Behind the open front of a tool carousel lie the lock nut of its shaft and the screws that hold its ten arms, and they need closing off from chips and coolant, yet must be easy to reach when a crashed arm is changed on the machine. The carousel's rim is a flat ring, 300 mm outside with a 1 mm chamfer and 274 mm inside, with five M5 threads evenly spaced on a 287 mm circle; the fixed shaft ends 21 mm behind the rim's face, and the cover turns with the carousel, one pocket in 1.25 s. Build quantity is 300 a year, without press tools.

Nothing loads this cover except its own weight, and the rim gives it a flat seat all round. A flat disc does the job, so there is no bending and no tool to pay for: I laser cut it from 1.9 mm DC01 sheet and powder coat it.

The disc is 300 mm across, flush with the rim, so its edge doesn't stand out. It bears on 12 mm of the ring's width. Being flat, it also keeps the full 21 mm from the standing shaft end while it turns.

Five 5.5 mm holes match the rim's threads, with 0.25 mm of play all round. Taking out five screws opens the whole front, so every arm's screws can be reached at once.

The weight is π × 15² × 0.19 cm³ × 7.85 g/cm³ = 1.05 kg. It is centred on the shaft, so it adds no unbalance for the drive to lift.

The model, in CadQuery:

```python
"""Front cover."""

import cadquery as cq

SHEET = 1.9  # 14 gauge

BASE_R = 150
RIM_IN = 137
RIM_R = (BASE_R + RIM_IN) / 2

cover = (
    cq.Workplane("XY")
    .circle(BASE_R)
    .polarArray(RIM_R, 0, 360, 5)
    .circle(5.5 / 2)
    .extrude(SHEET)
)

result = cover
```
